- Feeds six spray nozzles on a greenhouse boom and carries them.
- All positions from one end of the pipe, in mm.
- Nozzle bodies clamp round a 25 mm pipe at 550, 1,150, 1,750, 2,350, 2,950 and 3,550. Each draws water through a 10 mm port on the underside.
- U-bolts hold the pipe at 120, 1,000, 1,900, 2,800 and 3,680.
- A compression fitting for 25 mm pipe goes on each end: one has a hose tail and lets the water in, the other is a cap. Overall length 3,800.
- Water at 4 bar; each nozzle set weighs 0.15 kg.
- It should look straight between supports, and add little to a boom that hangs from the roof.
- Two per boom, 40 a year.

Clamps and fittings fix the outside at 25 mm, so material and wall are the choice. Plain 6063 tube with a 2 mm wall is stock. Pressure hardly loads it: 0.4 × 21 / (2 × 2) = 2.1 MPa. Stiffness matters more. Full of water, it sags about 0.1 mm over the 900 mm between U-bolts. A plastic pipe would droop visibly on those spans.

The tube weighs 0.39 kg a metre, a third of the same tube in steel. It is sawn to 3,800 mm and left mill-finished, which suits the fittings' seals as it comes.

Six 10 mm ports are drilled through the lower wall only, in one line, so all nozzles hang the same way. The ports sit 550 mm from one end and 250 mm from the other, so a second pipe turned end for end staggers its nozzles.

The part in CadQuery (millimetres):

```python
"""Spray pipe. x runs along it from the middle of its length, so the end that the brief counts from is at x = -1900; z is up."""

import cadquery as cq

PIPE_L = 3800
PIPE_D = 25
PIPE_WALL = 2
PIPE_PORT = 10
NOZZLES, NOZZLE_PITCH, NOZZLE_FIRST = 6, 600, -1350  # on the front pipe; the rear pipe is the same, turned round
NOZZLE_XS = [NOZZLE_FIRST + k * NOZZLE_PITCH for k in range(NOZZLES)]

ports = (
    cq.Workplane("XY", origin=(0, 0, -PIPE_D / 2))
    .pushPoints([(x, 0) for x in NOZZLE_XS])
    .circle(PIPE_PORT / 2)
    .extrude(PIPE_D / 2)
)

pipe = (
    cq.Workplane("YZ")
    .circle(PIPE_D / 2)
    .circle(PIPE_D / 2 - PIPE_WALL)
    .extrude(PIPE_L / 2, both=True)
    .cut(ports)
)

result = pipe
```
